At a robot's elbow a welding gun's lines are coupled, then led into the hollow forearm. One bracket carries couplings and clamps. Origin: elbow axis, mid-plane; x back, y right, z up. The forearm's axis is at y 0, z 200.

- Housing: an upright face at y −66 with M8 threads at x −100 and −55, z 233; a level pad at z 177 with M8 threads at x −14 and 30, y −44.
- Gun socket, facing right: M5 at x 15, z 289 and 375, on a face at y 42.
- Hose block, facing left: M5 at x 85, z 305 and 359.
- Line clamp, 20.5 mm high to its centre, near the forearm's axis: M5 at x 95, y −32.5 and 20.5.
- Motor-lead clamp: M5 at x 194 and 226, y 22.
- A motor fills y 45 to 175 up to z 265.
- Behind x −45 a stop lug sweeps in to y −55.
- Lines pull with 200 N. 400 a year.

Everything here hangs on short M5 screws, so I choose S235 of 5 mm, thick enough to tap six turns. It is laser-cut, bent twice and powder-coated.

The shelf lies on the housing's pad at z 177. Its top, at 182, brings the line clamp's centre to z 202.5, close to the forearm's axis, so the lines twist there and hardly swing. A short tab bends up against the housing's upright face. With screws in two planes the shelf cannot rock. Behind the tab the edge stays at y −53 or further in, clear of the lug.

The second bend makes a wall 120 mm wide with its outer face at y 42, 3 mm from the motor. It rises to z 385, because the socket has to sit above the motor. A 200 N pull at z 332 bends its root with 200 × 145 = 29,000 N·mm, which gives 29,000 / (120 × 5² / 6) = 58 MPa. A narrow arm reaches back to hold the motor leads.

The part in build123d (millimetres):

```python
"""Line shelf."""

import math
from typing import NamedTuple
from build123d import *

X, Y, Z = Vector(1, 0, 0), Vector(0, 1, 0), Vector(0, 0, 1)
PITCH = {3: 0.5, 4: 0.7, 5: 0.8, 6: 1, 8: 1.25, 10: 1.5, 12: 1.75, 16: 2}
CLEARANCE = {3: 3.4, 4: 4.5, 5: 5.5, 6: 6.6, 8: 9, 10: 11, 12: 13.5, 16: 17.5}
SPOT_FACE = {3: 8, 4: 8, 5: 10, 6: 12, 8: 15, 10: 18, 12: 20, 16: 28}
EDGE_BREAK, BRUSHED_EDGE = 0.5, 0.25
BRACKET = 5


def level(z):
    return Plane.XY.offset(z)


def facing(at, z, x=None):
    return Plane(at, x_dir=x, z_dir=z).location


def point(place, *at):
    return (place * Pos(*at)).position


def heading(place, *way):
    return point(place, *way) - place.position


def oblong(x0, y0, x1, y1, radius=0):
    return [(x0, y0, radius), (x1, y0, radius), (x1, y1, radius), (x0, y1, radius)]


def outline(corners):
    """A polygon through (x, y), or (x, y, radius) where the corner is round."""
    with BuildSketch() as sketch:
        Polygon(*(c[:2] for c in corners), align=None)
        for x, y, radius in (c for c in corners if len(c) > 2 and c[2]):
            fillet(sketch.vertices().sort_by_distance((x, y, 0))[0], radius)
    return sketch.sketch


def extruded(plane, shape, amount, taper=0, mode=Mode.ADD):
    face = (plane * (outline(shape) if isinstance(shape, list) else shape)).face()
    way = plane.z_dir * math.copysign(1, amount)
    return extrude(face if face.normal_at().dot(way) > 0 else -face, abs(amount), dir=way, taper=taper, mode=mode)


def revolved(profile, place=Location(), arc=360, mode=Mode.ADD):
    """A profile of (radius, z) turned about the z axis of place."""
    return revolve(place * Plane.XZ.location * outline(profile), Axis.Z.located(place), arc, mode=mode)


class Holes(NamedTuple):
    """Drilled holes; axis points out of the metal."""
    points: list
    axis: Vector
    d: float
    depth: float
    tap: int = 0
    tap_depth: float = 0
    reamed: bool = False

    def on(self, place):
        return self._replace(points=[point(place, p) for p in self.points], axis=heading(place, self.axis))

    def tools(self):
        r = self.d / 2
        mouth = [(self.tap / 2, 0), (self.tap / 2, -self.tap_depth), (r, -self.tap_depth)] if self.tap else [(r, 0)]
        tool = revolved([(0, 0), *mouth, (r, -self.depth), (0, -self.depth - 0.3 * self.d)], mode=Mode.PRIVATE)
        return [facing(p, self.axis) * tool for p in self.points]


class Seats(NamedTuple):
    """Round faces, bores and spot faces: all is cut away from the floor at each point up along axis."""
    points: list
    axis: Vector
    d: float
    height: float
    lead_in: float = 0  # a pilot bore's depth; its mouth is chamfered
    rim: float = 0  # a faced boss's radius; its outer edge is chamfered
    on = Holes.on

    def tools(self):
        r, mouth, c = self.d / 2, self.lead_in, EDGE_BREAK
        wall = [(r, mouth - c), (r + c, mouth), (r + c, self.height)] if mouth else [(r, self.height)]
        edge = [(self.rim - c, 0), (self.rim + c, -2 * c), (self.rim + 3 * c, 0)] if self.rim else []
        tool = revolved([(0, 0), *edge, (r, 0), *wall, (0, self.height)], mode=Mode.PRIVATE)
        return [facing(p, self.axis) * tool for p in self.points]


def machine(*cuts):
    add([tool for cut in cuts for tool in cut.tools()], mode=Mode.SUBTRACT)


class Screws(NamedTuple):
    """A set of cap screws: points on the joint face, axis toward the heads, grip the thickness under them."""
    points: list
    axis: Vector
    d: int
    grip: float
    length: int
    on = Holes.on

    def at(self, height):
        return [Vector(p) + self.axis * height for p in self.points]

    def tapped(self, further=0):
        deep = math.ceil(self.length - self.grip + 2 * PITCH[self.d]) + further
        return Holes(self.at(0), self.axis, round(self.d - PITCH[self.d], 1), deep + math.ceil(2 * PITCH[self.d]), self.d, deep)

    def cleared(self, grip=None):
        return Seats(self.at(0), self.axis, CLEARANCE[self.d], grip or self.grip)

    def spot_faced(self, height):
        return Seats(self.at(self.grip), self.axis, SPOT_FACE[self.d], height)

    def threads(self):
        deep = self.tapped().tap_depth
        return [{"male": False, "d": self.d, "pitch": PITCH[self.d], "from": a, "to": b} for a, b in zip(self.at(0), self.at(-deep))]


def bend_radius(thickness):
    return thickness * (1 if thickness <= 6 else 1.5)


def flange(plane, thickness, a, b, leg, angle=90):
    """A bend along the edge a to b of a sheet that lies on plane, left of that edge, and the leg beyond it.
    leg: its length, or its corners along the edge and away from the bend."""
    start, end = plane.from_local_coords(a), plane.from_local_coords(b)
    along, width = (end - start).normalized(), (end - start).length
    out = along.cross(plane.z_dir)
    hinge = Axis(start + plane.z_dir * (thickness + bend_radius(thickness) if angle > 0 else -bend_radius(thickness)), along * (-1 if angle > 0 else 1))
    revolve(Plane(start, x_dir=along, z_dir=out) * outline(oblong(0, 0, width, thickness)), hinge, abs(angle))
    flat = Plane(start + plane.z_dir * thickness, x_dir=along, z_dir=-plane.z_dir)
    add(extruded(flat, leg if isinstance(leg, list) else oblong(0, 0, width, leg), thickness, mode=Mode.PRIVATE).rotate(hinge, abs(angle)))


BUNDLE = 40.5
GUN_BUNDLE = 35
MOTOR_BUNDLE = 14
PAIR = 13
CLAMP_WALL = 3


def clamp_height(bore):
    """From the foot to the bore's axis; clamps with a bore of 13 or less are of a stand-off type."""
    return 22 if bore <= PAIR else bore / 2 + CLAMP_WALL


def clamp_screws(bore, place):
    """The two screws of a clamp; its cable runs along x through the origin, and its foot lies toward -z."""
    return Screws([Vector(0, s * (bore / 2 + CLAMP_WALL + 6), -clamp_height(bore)) for s in (-1, 1)], Z, 5, *((5.5, 10) if bore == PAIR else (5, 12))).on(place)


def clamp_at(foot, up, along, bore=BUNDLE):
    return facing(Vector(foot) + up * clamp_height(bore), up, along)


HOSE_SCREWS = Screws([Vector(0, y) for y in (-27, 27)], Z, 5, 5, 12)
EAR_Y = -102
BUTTRESS_THICK = 36  # the housing is so thick where the shelf's tab is screwed on
BUTTRESS_Y = EAR_Y + BUTTRESS_THICK
SHELF = 177  # the underside of the shelf, which carries the gun's lines close to the forearm's axis, and the motor leads
SHELF_FOOT = Screws([Vector(x, -44, SHELF) for x in (-14, 30)], Z, 8, BRACKET, 20)
SHELF_SCREWS = Screws([Vector(x, BUTTRESS_Y, 233) for x in (-100, -55)], Y, 8, BRACKET, 20)
SHELF_WALL, UNION_HIGH = 42, 332  # the gun's lines are coupled on this wall of the shelf, so that the length through the wrist is renewed alone
GUN_SOCKET_AT = facing((15, SHELF_WALL, UNION_HIGH), Y, X)
GUN_SOCKET_SCREWS = Screws([Vector(0, y) for y in (-43, 43)], Z, 5, 5, 12)
GUN_HOSES_AT = facing((85, SHELF_WALL - BRACKET, UNION_HIGH), -Y, X)
UNION_SCREWS = [GUN_SOCKET_SCREWS.on(GUN_SOCKET_AT), HOSE_SCREWS.on(GUN_HOSES_AT)]
GUN_CLAMP = clamp_at((95, -6, SHELF + BRACKET), Z, X, GUN_BUNDLE)
MOTOR_CLAMP = clamp_at((210, 22, SHELF + BRACKET), Z, Y, MOTOR_BUNDLE)
SHELF_TAPS = [clamp_screws(GUN_BUNDLE, GUN_CLAMP), clamp_screws(MOTOR_BUNDLE, MOTOR_CLAMP), *UNION_SCREWS]


def line_shelf_blank():
    edge, wall = BUTTRESS_Y + 2 * BRACKET, SHELF_WALL - 2 * BRACKET
    with BuildPart() as part:
        extruded(level(SHELF), [(-112, edge), (-45, edge), (-45, -53), (60, -53, 20), (112, -44, 20), (240, 10, 4), (240, wall - 1, 4), (106, wall - 1), (106, wall), (-14, wall),
                                (-14, wall - 8), (-112, -44, 20)], BRACKET)
        flange(level(SHELF), BRACKET, (-112, edge), (-45, edge), [(0, 0), (67, 0), (67, 58, 5), (0, 58, 5)])
        flange(level(SHELF), BRACKET, (106, wall), (-14, wall), [(0, 0), (120, 0), (120, 198, 6), (60, 198, 20), (0, 180, 6)])
        machine(SHELF_SCREWS.cleared(), SHELF_FOOT.cleared(), *(s.tapped() for s in SHELF_TAPS))
    return part.part


blank = line_shelf_blank()
thickness = BRACKET

with BuildPart() as part:
    add(blank)
    cut = part.faces().filter_by(lambda face: 2 * face.area < thickness * sum(edge.length for edge in face.edges()))
    chamfer([edge for edge in cut.edges() & (part.faces() - cut).edges() if not edge.is_closed and edge.length > 2.5], BRUSHED_EDGE)

result = part.part
```
